- Job: carries the power stage of a 40 A solid state relay, passes its 30 W to a heat sink, and is earthed.
- Datum: centre of the cooling face.
- Heat sink: flat, with M4 screws at (0, ±23.8) and 9 mm washers that must bear wholly on this part.
- Plastic housing: its seat is 43.0 × 56.2 mm. A 13.4 mm wide notch at each end leaves the fixing screws open, out to y = ±29.
- Four 2.9 mm housing pegs pass through at (±14.4, 22.1) and (±13.1, −22.1). They are formed over behind, and nothing may stand proud of the cooling face.
- A ceramic plate with a 37.8 × 21.8 mm copper back is soldered on at (0, 3.5). Soldering bows the assembly by an estimated 0.2 mm.
- Mass: 20 g at most.
- 100,000 a year.

The part must conduct heat, take solder and stay under 20 g. Aluminium 1050 at 2.5 mm weighs 16 g; the same plate in copper would weigh 52 g. It is blanked from 3 mm strip and nickel plated, because solder does not wet bare aluminium. The spare 0.5 mm lets the back be skimmed flat once soldering has bowed it.

The main outline is 42.5 × 55.7 mm, 0.25 mm clear of the seat all round. A washer reaches y = 28.3, past that outline's edge at 27.85, so a 12.9 mm wide tongue runs out to y = 29 at each end. It also fills the foot of the housing's notch.

The fixing holes are 5 mm, giving an M4 screw 0.5 mm of play a side. The peg holes are 3 mm, countersunk to 5 mm from the back. The sink is 1 mm deep, so a formed peg head can finish below the cooling face and 1.5 mm of straight hole remains.

The model, in FreeCAD:

```python
"""Baseplate."""

import FreeCAD as App
import Part
from FreeCAD import Vector

LENGTH = 58
NOTCH_W = 13.4
STRIP_PLAY = 0.25
LOAD_X, CONTROL_X, ROW_Y = 14.4, 13.1, 22.1
FIXING_PITCH, FIXING_D = 47.6, 5  # SSR module, two M4
PLATE_W, PLATE_L, PLATE_T, PLATE_R, TONGUE_W = 42.5, 55.7, 2.5, 1.3, NOTCH_W - 2 * STRIP_PLAY
PEG_HOLE = 3
PEG_SINK = 5
LOAD_AT = [Vector(x, ROW_Y, 0) for x in (-LOAD_X, LOAD_X)]
CONTROL_AT = [Vector(x, -ROW_Y, 0) for x in (CONTROL_X, -CONTROL_X)]
PEG_AT = LOAD_AT + CONTROL_AT


def mirrored(half):
    """A whole outline from the corners (x, y, radius) of its right half."""
    return half + [(-x, y, r) for x, y, r in reversed(half)]


def rounded_outline(corners):
    """A face from square corners (x, y, radius)."""
    points = [Vector(x, y, 0) for x, y, r in corners]
    arcs = []
    for i, (x, y, r) in enumerate(corners):
        p = points[i]
        u = (points[i - 1] - p).normalize()
        v = (points[(i + 1) % len(points)] - p).normalize()
        middle = p + (u + v) * (r * (1 - 0.5 ** 0.5))
        arcs.append((p + u * r, middle, p + v * r))
    edges = []
    for i, (start, middle, end) in enumerate(arcs):
        edges.append(Part.LineSegment(arcs[i - 1][2], start).toShape())
        edges.append(Part.Arc(start, middle, end).toShape())
    return Part.Face(Part.Wire(edges))


def plate_corners():
    top = [(PLATE_W / 2, PLATE_L / 2, PLATE_R), (TONGUE_W / 2, PLATE_L / 2, 0.4), (TONGUE_W / 2, LENGTH / 2, 0.5)]
    return mirrored([(x, -y, r) for x, y, r in reversed(top)] + top)


def base_sheet(thick):
    """The SSR module's footprint; a tongue fills each notch of the housing."""
    plate = rounded_outline(plate_corners()).extrude(Vector(0, 0, thick))
    for y in (-FIXING_PITCH / 2, FIXING_PITCH / 2):
        plate = plate.cut(Part.makeCylinder(FIXING_D / 2, thick, Vector(0, y, 0)))
    return plate


plate = base_sheet(PLATE_T)
# Holes for the housing's pegs, countersunk from the back
for at in PEG_AT:
    plate = plate.cut(Part.makeCylinder(PEG_HOLE / 2, PLATE_T, at))
    plate = plate.cut(Part.makeCone(PEG_SINK / 2, PEG_HOLE / 2, (PEG_SINK - PEG_HOLE) / 2, at))

result = plate.removeSplitter()
Part.show(result)
```
